- Keeps dust and dropped screws out of the ball bearing of a hand-turned table, from above.
- Datum: the floor of a ring groove between Ø169 and Ø172.5, 3 mm deep. Both walls stand still.
- The turning neighbour is a steel ring of Ø159 with a plain cylindrical side from 3.5 to 6.7 mm above the datum.
- Fixtures lie on the plate 7.5 mm above the datum, and nothing may touch them. The housing's rim is Ø175.
- Drag must stay under 0.2 Nm, as a weak spring starts the table. Speed: up to 90°/s.
- Greased bearing beneath, dry hall, 15 to 40 °C.
- It must hold without tools and be renewable with the table assembled.
- 200 a year.

One moulded ring of NBR, 70 Shore A, does the holding and the sealing. NBR stands the bearing's grease, and a soft foot can be pushed into the groove and levered out again.

The foot is 2.05 mm thick in a groove of 1.75, a squeeze of about 15 %, with chamfered corners to start it. Above the groove the ring leans inward at 45° as a wall 0.9 mm thick and ends in a nearly flat lip of about the same thickness. The crest is about 6.4 mm above the groove's floor, 1 mm below the fixture.

The lip's free edge has a radius of 79.3 mm against the steel ring's 79.5, so it is pushed out by only 0.2 mm. I estimate 8 N of contact force; with the lip greased, at friction 0.2, that drags 8 × 0.2 × 0.0795 = 0.13 Nm, still to be tested. A dry lip, at friction 0.6 or more, would drag at least 8 × 0.6 × 0.0795 = 0.38 Nm, nearly twice the limit, so each new ring's lip must get a film of the bearing's grease when it is fitted. The lip meets the ring between 5.3 and 6.2 mm up, within its plain side.

CAD program (OpenSCAD, mm):

```openscad
// Wiper.

$fn = 360;

EDGE = 0.5;
HOUSING_H = 57.5;
CONE_ANGLE = 45;
OUTER_RING_D = 172.5;
ADJUSTER_D = 159;
WIPER_BEVEL = 3.5;
WIPER_BLEND_R = 1.5;
WIPER_Z = 54.5;
WIPER_SEAT_D = 169;
WIPER_SQUEEZE = 0.15;  // each side of its foot is squeezed by so much
WIPER_WALL = 0.9;
WIPER_LIP_T = 0.85;
WIPER_LIP_PRESS = 0.2;
WIPER_LIP_DROOP = 0.3;
WIPER_RIM = [OUTER_RING_D / 2 + WIPER_SQUEEZE, HOUSING_H - WIPER_Z];
WIPER_CREST = [WIPER_RIM[0] - WIPER_BEVEL, WIPER_RIM[1] + WIPER_BEVEL];
WIPER_LIP = [ADJUSTER_D / 2 - WIPER_LIP_PRESS, WIPER_CREST[1] - WIPER_LIP_DROOP];

function unit(v) = v / norm(v);

// Arc of radius r that rounds the corner b between its neighbours a and c
function fillet(a, b, c, r, steps = 12) =
    let (
        u = unit(a - b),
        v = unit(c - b),
        w = unit(u + v),
        half = acos(u * v) / 2,
        centre = b + w * r / sin(half),
        middle = atan2(-w[1], -w[0]),
        sweep = sign(cross(v, u)) * (180 - 2 * half)
    )
    [for (i = [0:steps])
        let (angle = middle + sweep * (i / steps - 0.5))
        centre + r * [cos(angle), sin(angle)]];

// At its free size: fitted, its foot is squeezed, and the adjusting ring lifts its lip
foot_r = WIPER_SEAT_D / 2 - WIPER_SQUEEZE;
hollow = [WIPER_CREST[0] - WIPER_WALL * tan(CONE_ANGLE / 2), WIPER_CREST[1] - WIPER_WALL];
root = [foot_r, hollow[1] - (foot_r - hollow[0]) * tan(CONE_ANGLE)];
lip_bottom = [WIPER_LIP[0], WIPER_LIP[1] - WIPER_LIP_T];

module section() {
    polygon(concat(
        [
            [foot_r, EDGE],
            [foot_r + EDGE, 0],
            [WIPER_RIM[0] - EDGE, 0],
            [WIPER_RIM[0], EDGE],
            WIPER_RIM
        ],
        fillet(WIPER_RIM, WIPER_CREST, WIPER_LIP, WIPER_BLEND_R),
        [WIPER_LIP, lip_bottom],
        fillet(lip_bottom, hollow, root, WIPER_BLEND_R - WIPER_WALL),
        fillet(hollow, root, [foot_r, 0], EDGE)
    ));
}

module wiper() {
    rotate_extrude() section();
}

wiper();
```
